The neutral current of a 230 V meter passes straight through from one screw terminal to the other. Design the conductor between them; 200,000 are needed a year.

Datum: the middle of its length, y along it, in mm.

- Terminal screws, M5, press on its front at y ±34.5, with up to 4.2 kN.
- At the same places, wires of up to 25 mm² are squeezed against its back over 10 of length and must not pull out.
- The clamps that slide round it are 8.4 wide inside and leave 3.6 for its thickness at full opening.
- Supporting walls at y ±28.55 have notches 8.4 wide.
- End walls of the housing stand at y ±42.7. From y ±39.7 out to them, ribs 8.15 apart flank the conductor.
- A thin supply lead for the electronics is resistance welded to its front at y 24.
- Carries 80 A continuously with under 0.5 W of loss, and 2,400 A for 10 ms, in air of up to 55 °C.

Low loss points to pure copper, and one flat bar does the whole job: 8 x 3 mm and 84.5 mm long, stamped from strip and tinned so that the contacts stay clean.

Between the screws it has 0.0172 x 69 / 24 = 49 micro-ohms, which loses 0.32 W at 80 A, or 0.38 W at 70 °C. As hot, a 2 mm bar would lose 0.57 W and miss the limit.

Two cross grooves at each terminal, 0.6 mm wide and 0.2 mm deep, bite into the clamped wire. They leave 23.2 mm² of copper, so the current density there is 3.4 A/mm².

For the thin lead, a peg 3 mm across is half-sheared 1 mm out of the front. It gathers the welding current at one spot, where a flat bar would draw the heat away. The press makes it in the same pass, with no added piece. The width leaves 0.2 mm each side in the clamps, but only 0.15 mm in all between the ribs at the ends, so with its tin it must not pass 8.1 mm.

CAD program (CadQuery, mm):

```python
"""Neutral link."""

import cadquery as cq

TERMINAL_Y = 34.5
BAR_W, BAR_T, BAR_L = 8, 3, 84.5
PEG_D = 3
PEG_H = 1
TAP_Y = 24
GRIP_L, GRIP_W, GRIP_DEPTH, GRIP_PITCH = 3.8, 0.6, 0.2, 5.2

grooves = [(0, y + dy) for y in (-TERMINAL_Y, TERMINAL_Y) for dy in (-GRIP_PITCH / 2, GRIP_PITCH / 2)]

bar = cq.Workplane("XY").box(BAR_W, BAR_L, BAR_T, centered=(True, True, False))
peg = cq.Workplane("XY", origin=(0, TAP_Y, BAR_T)).circle(PEG_D / 2).extrude(PEG_H)
socket = cq.Workplane("XY", origin=(0, TAP_Y, 0)).circle(PEG_D / 2).extrude(PEG_H)
grip = cq.Workplane("XY").pushPoints(grooves).rect(GRIP_L, GRIP_W).extrude(GRIP_DEPTH)

result = bar.union(peg).cut(socket).cut(grip)
```
